A vacuum hand lifter needs a soft ring that closes on rough stone and on a flat metal dock. The lifter's outline is 299 x 184 mm, made of arcs of 300 mm radius at the sides, 90 at the ends and 55 at the corners. The ring sits in its underside against a flat silicone back, inside a skirt whose inner face is 3 mm in from that outline and covers the ring's upper 8 mm. Inside the ring stands a silicone lip, 17.5 mm in from the outline and 15 mm tall. The ring must touch first, be pressed down 2 mm by hand with less than 100 N when docked, and then let vacuum draw the lip onto the surface. It must come out for replacement without tools. 2,000 a year.

To touch first, the ring must stand taller than the 15 mm lip: it is 19 mm high. Docking takes it to 17 mm, and the vacuum has 2 mm more to go before the lip lands.

Hand force limits width and stiffness. The ring is about 16 mm wide and 0.72 m round, so its face is some 11,400 mm². A soft SBR sponge that needs 15 kPa at a quarter squeeze needs about 6 kPa at 2 mm, or roughly 70 N.

It is held by fit alone. The opening is 1 mm tighter all round than the lip, and the outside is up to 0.9 mm larger than the skirt, so it pulls out by hand.

Foaming it in a shut mould gives the closed oval without a joint that could leak. The sides have 1 and 2° of draft, and the mould parts at the back, away from the sealing face.

CAD program (CadQuery, mm):

```python
"""Seal foam, drawn free: z = 0 is the face of the dock once docked, the ring's back is at z = 17 and its sealing face at z = -2."""

from math import sqrt
import cadquery as cq

LIFTER_L, LIFTER_W = 299, 184
SIDE_R, END_R, CORNER_R = 300, 90, 55
DECK_T = 3
FOAM_H = 17
FOAM_SQUEEZE = 2
SEAL_LIP_IN = 17.5

BACK = cq.Plane(origin=(0, 0, FOAM_H), xDir=(1, 0, 0), normal=(0, 0, -1))


def lifter_corner():
    """The centre of the corner arc that joins the side and end arcs of the lifter's outline."""
    a, b = cq.Vector(LIFTER_W / 2 - SIDE_R, 0), cq.Vector(0, LIFTER_L / 2 - END_R)
    ra, rb, apart, way = SIDE_R - CORNER_R, END_R - CORNER_R, (b - a).Length, (b - a).normalized()
    along = (ra**2 - rb**2 + apart**2) / (2 * apart)
    return a + way * along + cq.Vector(-way.y, way.x) * sqrt(ra**2 - along**2)


CORNER = lifter_corner()


def oval(inset):
    """The lifter's outline, of side, corner and end arcs, drawn in by inset."""
    side, end = cq.Vector(LIFTER_W / 2 - SIDE_R, 0), cq.Vector(0, LIFTER_L / 2 - END_R)
    to_a, to_b = ((CORNER - centre).normalized() for centre in (side, end))
    a, m, b = (
        CORNER + way * (CORNER_R - inset) for way in (to_a, (to_a + to_b).normalized(), to_b)
    )
    x, y = LIFTER_W / 2 - inset, LIFTER_L / 2 - inset
    return (
        cq.Workplane(BACK)
        .moveTo(a.x, -a.y)
        .threePointArc((x, 0), (a.x, a.y))
        .threePointArc((m.x, m.y), (b.x, b.y))
        .threePointArc((0, y), (-b.x, b.y))
        .threePointArc((-m.x, m.y), (-a.x, a.y))
        .threePointArc((-x, 0), (-a.x, -a.y))
        .threePointArc((-m.x, -m.y), (-b.x, -b.y))
        .threePointArc((0, -y), (b.x, -b.y))
        .threePointArc((m.x, -m.y), (a.x, -a.y))
        .close()
    )


def foam_opening():
    return oval(SEAL_LIP_IN + 1).extrude(FOAM_H + FOAM_SQUEEZE, taper=1)  # tight round the red lip


ring = oval(DECK_T - 0.6).extrude(FOAM_H + FOAM_SQUEEZE, taper=2).cut(foam_opening())

result = ring
```
